Design the sliding tube that carries a bicycle's saddle. It runs in the frame's seat tube, which has a 27.2 mm bore, reamed 233 mm deep from its mouth and leaning back at 73° from horizontal. A collar squeezes the slit mouth of that tube onto the post.

A separate saddle head is pressed into the top by a spigot 22.45 mm in diameter and 40 mm long. At the highest setting the head's joint stands 190 mm above the mouth, with at least 80 mm of post still inside. At the lowest it stands 40.5 mm above.

The rider's load is 1,000 N straight down, acting up to 156 mm behind the post's axis at the mouth. It must not yield at 1.5 times that. Riders reset the height often, by hand, in wet and gritty conditions. Yearly need: 20,000.

The length follows from the highest setting: 190 + 80 = 270 mm. At the lowest setting 229.5 mm is inside, just short of the end of the reamed bore.

Nothing stops the post from being raised past its highest setting, and a plain one wouldn't show a rider where the last 80 mm begin. So a permanent minimum-insertion line runs round it 80 mm above its foot, and must never stand above the frame's mouth. The line is laser-marked after anodising, not cut, because bending is worst there.

I use drawn 6061-T6 tube, which is light and needs little work. The bore is 22 mm. Bending is worst at the frame's mouth: 1,000 x 156/1,120 mm³ = 139 MPa, or 209 MPa at 1.5 times the load, below the alloy's yield of at least 240 MPa.

The finished outside is 27.16 mm. The 0.04 mm of play lets the post slide by hand, yet the collar closes it with little movement. Paint will not do: a coat only 0.02 mm thick fills that play, and grit would scrape it off and leave bare aluminium to score and seize in the wet bore. So the post is anodised black, with the 27.16 mm outside and the 22.4 mm seat at its top measured over the film, and greased when it is fitted. A 0.02 mm film stands out by about half its thickness, so the tube is first ground to 27.14 mm and its seat reamed to 22.42 mm.

The top is reamed for 43 mm, and finishes at 22.4 mm. That grips the spigot with 0.05 mm of interference and leaves 3 mm of room beyond its end. At the highest setting the slightly thinner wall there is well above the point of greatest bending.

CAD program (OpenSCAD, mm):

```openscad
/*
Seatpost, upright, with z = 0 at its foot and the saddle head's joint at its top.

POST_FOOT and POST_TOP are heights along the seat tube from the bottom bracket's axis; only their difference counts here.
The outside and the spigot's seat are measured over the anodised film.
The minimum-insertion line, laser-marked round the outside at z = 80, has no depth and isn't modelled.
*/

$fn = 96;

POST_D = 27.2;
POST_PLAY = 0.04;
POST_INSIDE = 22;
POST_FOOT = 350;
POST_TOP = 620;
SPIGOT_D = 22.4;
SPIGOT_L = 40;

eps = 0.01;
post_l = POST_TOP - POST_FOOT;
seat_l = SPIGOT_L + 3;

difference() {
    cylinder(d = POST_D - POST_PLAY, h = post_l);
    translate([0, 0, -eps])
        cylinder(d = POST_INSIDE, h = post_l + 2 * eps);
    translate([0, 0, post_l - seat_l])
        cylinder(d = SPIGOT_D, h = seat_l + eps);
}
```
